We need the plate that a small two-legged frog robot stands on, 4,000 a year, half for left feet and half for right. Datum: the ankle axis, level with the trunk's middle; x outboard, y rearward.

Two 3 mm uprights (2.85 to 3.15) stand on it. The front one has two tabs 8.5 wide at x = −7.5 and 19, y = −7.25, and a captive M3 nut at x = 5.75. The rear one has tabs 4.5 wide at x = ±8.25, y = 22.75, and its nut at x = 0. All tabs are 2.7 long. M3 screws come from below, and a sole of the same outline, with 8 mm holes round the screw heads, is stuck underneath.

The robot weighs 3.4 N and balances on one foot, with its weight about 6 mm inboard of the axis. It pushes off from the outer front corner. The ankle can put in 0.18 N m. The robot's midline is at x = −27.5, and the foot must stay clear of it. Keep within x = 47 and y = ±60. It should look like a frog's foot. Indoor use.

The foot has to hold the weight at x = −6 with margin and still leave room for its neighbour. I take it to x = −16.75, which leaves 10.75 mm to the midline, and outboard to 34.25 for the push-off. It runs from y = −44.75 to 41.

The plate is laser-cut from 3 mm extruded acrylic. The uprights' 2.7 mm tabs then end inside it and can't lift the sole. The slots are 0.25 mm longer than the tabs and 3.25 wide, which admits the thickest upright. Two 3.2 mm holes pass the screws.

Four toes with 7.5 mm round pads make the frog's foot. Acrylic cracks from sharp notches, so the webs are rounded to 1.5 mm and the toes blend into their pads at 3 mm. The heel is a 20 mm radius.

Nothing is countersunk or marked on one face, so the same plate turned over is the other foot.

CAD program (build123d, mm):

```python
"""Foot plate. Turned over, it serves the right foot."""

import math
from build123d import *

T = 3
PLAY = 0.25  # of a tab in its slot
M3_HOLE = 3.2
INNER_R = 0.25
SHAFT_OFFSET = 5.75  # of the ankle servo's shaft, from the middle of its case
HORN_SEAT = 11  # from the front upright's back forward to the face of the ankle servo's horn
HIP_Y = SHAFT_OFFSET
LEG_W, LEG_SPAN, LEG_TAB = 21, 45, 4.5
LEG_FRONT, LEG_REAR = HIP_Y - LEG_SPAN / 2, HIP_Y + LEG_SPAN / 2
SLEEVE_L = 4
WASHER_T = 0.5
PIVOT_GAP = WASHER_T + (SLEEVE_L - T) / 2
UPRIGHT_W = 35
UPRIGHT_TAB = 8.5
UPRIGHT_BACK = LEG_FRONT + HORN_SEAT
REAR_UPRIGHT_BACK = LEG_REAR - T - PIVOT_GAP
FOOT_SCREWS = [(SHAFT_OFFSET, UPRIGHT_BACK - T / 2), (0, REAR_UPRIGHT_BACK - T / 2)]
TOE_D, TOE_NECK, TOE_BLEND, WEB_R = 7.5, 2, 3, 1.5
TOES = [(-13, -41), (1.5, -40), (15.5, -39), (30.5, -38)]
WEBS = [(-6, -27.5), (9, -26), (22, -26)]  # the tips of the notches between the toes
FOOT_INNER, FOOT_OUTER = -15.5, 31.5  # the edges at the toes
HEEL, HEEL_R = (5.5, 21), 20  # centre and radius


def foot_outline():
    """A left foot from above: a round heel and four webbed toes with round pads."""
    with BuildSketch(mode=Mode.PRIVATE) as foot:
        inner, outer = (FOOT_INNER, TOES[0][1]), (FOOT_OUTER, TOES[-1][1])
        front = [inner]
        for (x0, y0), web, (x1, y1) in zip(TOES, WEBS, TOES[1:]):
            front += [(x0 + TOE_NECK / 2, y0), web, (x1 - TOE_NECK / 2, y1)]
        flanks = []
        for corner, way in ((outer, 1), (inner, -1)):
            reach = Vector(corner) - Vector(HEEL)
            angle = math.atan2(reach.Y, reach.X) + way * math.acos(HEEL_R / reach.length)
            flanks.append((HEEL[0] + HEEL_R * math.cos(angle), HEEL[1] + HEEL_R * math.sin(angle)))
        with BuildLine():
            Polyline(flanks[1], *front, outer, flanks[0])
            ThreePointArc(flanks[0], (HEEL[0], HEEL[1] + HEEL_R), flanks[1])
        make_face()
        with Locations(*TOES):
            Circle(TOE_D / 2)
        fillet([v for v in foot.vertices() if any(math.dist((v.X, v.Y), toe) < TOE_D and v.Y > toe[1] + 1 for toe in TOES)], TOE_BLEND)
        fillet([v for v in foot.vertices() if any(math.dist((v.X, v.Y), web) < 0.1 for web in WEBS)], WEB_R)
    return foot.sketch


with BuildPart() as plate:
    with BuildSketch():
        add(foot_outline())
        for screw, width, tab in zip(FOOT_SCREWS, (UPRIGHT_W, LEG_W), (UPRIGHT_TAB, LEG_TAB)):
            with Locations(screw):
                Circle(M3_HOLE / 2, mode=Mode.SUBTRACT)
                with GridLocations(width - tab, 0, 2, 1):
                    RectangleRounded(tab + PLAY, T + PLAY, INNER_R, mode=Mode.SUBTRACT)
    extrude(amount=T)

result = plate.part
```
